Something has to keep a toy's shin from sliding off its crankpin, and a child fits it by hand. The pin is 4.4 mm across and ends 0.2 mm beyond the shin's outer face; the hole in the shin is about 4.6 mm there. A bore runs into the pin's end for 6.8 mm. It is 2.5 mm wide, and four ribs leave 1.8 mm between them. The shin must keep turning freely, small fingers will pick at the part, and we would like it to stand a 50 N pull. There are two on each toy: 200,000 a year.

A small ABS cap with a peg does this without a screw. The peg is 2 mm across, 0.2 mm tight over the ribs, which crush and hold it. It is 5.5 mm long, so it never bottoms in the bore, and it has no draft, so it grips over most of its length. A 0.3 mm chamfer helps a child to start it.

The head is 5.8 mm across and overlaps the shin's hole by about 0.6 mm all round. It seats on the pin's end and not on the shin, so the 0.2 mm of play remains however hard it is pushed in.

The head is 2 mm high: a 0.6 mm edge, then a dome that gives fingernails little to catch. It holds by friction alone, so the 50 N pull has to be tested. In the mould it parts under the dome, with the peg in the core.

The part in CadQuery (millimetres):

```python
"""Ankle cap."""

from math import atan2, cos, sin
import cadquery as cq

LEAD = 0.3  # lead-in chamfers
ANKLE_PEG_D = 2
ANKLE_CAP = (5.8, 2)
CAP_PEG_LENGTH = 5.5

head = ANKLE_CAP
peg_d = ANKLE_PEG_D

d, height = head
rim = 0.6

# The domed top is level at the axis and meets the rim
rise = height - rim
dome_r = ((d / 2) ** 2 + rise**2) / (2 * rise)
half_angle = atan2(rise, d / 2)
dome_mid = (dome_r * sin(half_angle), height - dome_r * (1 - cos(half_angle)))

cap = (
    cq.Workplane("XZ")
    .moveTo(0, -CAP_PEG_LENGTH)
    .lineTo(peg_d / 2 - LEAD, -CAP_PEG_LENGTH)
    .lineTo(peg_d / 2, -CAP_PEG_LENGTH + LEAD)
    .lineTo(peg_d / 2, 0)
    .lineTo(d / 2, 0)
    .lineTo(d / 2, rim)
    .threePointArc(dome_mid, (0, height))
    .close()
    .revolve(360, (0, 0, 0), (0, 1, 0))
)

result = cap
```
